A capsule slip ring has to hang on the axis of a robot's last joint, its 5.5 mm body inside a turning tube of 6 mm bore, and must not be dragged round with it. The holder rests on three hexagon standoffs, 4 mm across flats, 25 mm from the axis at 60°, 180° and 300°, and the M2.5 studs of the next standoffs pass through it. The slip ring snaps in by a 6.4 mm neck with a groove 1 mm wide, under a 9 mm flange, and has a lug 5.5 mm wide that reaches 4.4 mm from the axis toward 240°; its wires drop to a socket on the circuit board 6 mm below, 21 mm out at 245°, which must stay within reach. A brake solenoid 13 mm in diameter stands 17.8 mm from the axis at 120° and rises past the holder. Yearly need: 3,000.

The slip ring's groove sets the thickness: 1 mm sheet. Aluminium 5052-H32 is enough, since the plate carries little more than a capsule of about two grams and its drag, and a flat part with one outline and a few holes is stamped.

The outline is a small hub with three arms, 6.4 mm wide at the tip, one to each standoff. The space between the arms stays open, so the wires reach the socket at 245° and a hand can plug them in. The solenoid rises through the gap at 120°, more than 4 mm clear of the plate. Large radii join the arms at the hub.

A 6.5 mm hole takes the neck with 0.1 mm of play, which keeps the body off the turning tube, 0.25 mm away. From the hole a slot 5.7 mm wide runs out toward 240°. The lug sits in it with 0.1 mm on either side and stops the slip ring from turning. The stud holes are 2.7 mm.

CAD program (CadQuery, mm):

```python
"""Slip ring plate. The slot takes the slip ring's lug and stops it from turning."""

import math
import cadquery as cq

COVER = 1  # thickness
SLOT_ANGLE = 240
POST_R, POSTS, POST_M = 25, (60, 180, 300), 2.5
TUBE_D = 8
SLIP_RING_D = 5.5
SLIP_RING_NECK = 6.4


def polar(radius, angle):
    return radius * math.cos(math.radians(angle)), radius * math.sin(math.radians(angle))


def posts():
    return [polar(POST_R, angle) for angle in POSTS]


def cover_outline():
    """Corners of the plate: a hub for the slip ring, and an arm to each standoff."""
    corners, step = [], 180 / len(POSTS)
    for angle in POSTS:
        end_x, end_y = polar(POST_R + POST_M / 2 + 1.7, angle)
        for y in (-3.2, 3.2):
            side_x, side_y = polar(y, angle + 90)
            corners.append((end_x + side_x, end_y + side_y))
        corners.append(polar(TUBE_D * 0.7, angle + step))
    return corners


def from_axis(edge):
    return math.hypot(edge.Center().x, edge.Center().y)


hole = SLIP_RING_NECK + 0.1
slot = SLIP_RING_D + 0.2

lug_slot = (
    cq.Workplane("XY")
    .box(2 * TUBE_D, slot, COVER, centered=(False, True, False))
    .rotate((0, 0, 0), (0, 0, 1), SLOT_ANGLE)
)

cover = cq.Workplane("XY").polyline(cover_outline()).close().extrude(COVER)
cover = cover.edges("|Z").filter(lambda e: from_axis(e) > POST_R).fillet(2.5)
cover = cover.edges("|Z").filter(lambda e: from_axis(e) < TUBE_D).fillet(10)
cover = (
    cover.faces(">Z").workplane(origin=(0, 0, COVER))
    .hole(hole)
    .faces(">Z").workplane(origin=(0, 0, COVER))
    .pushPoints(posts())
    .hole(POST_M + 0.2)
    .cut(lug_slot)
)

result = cover
```
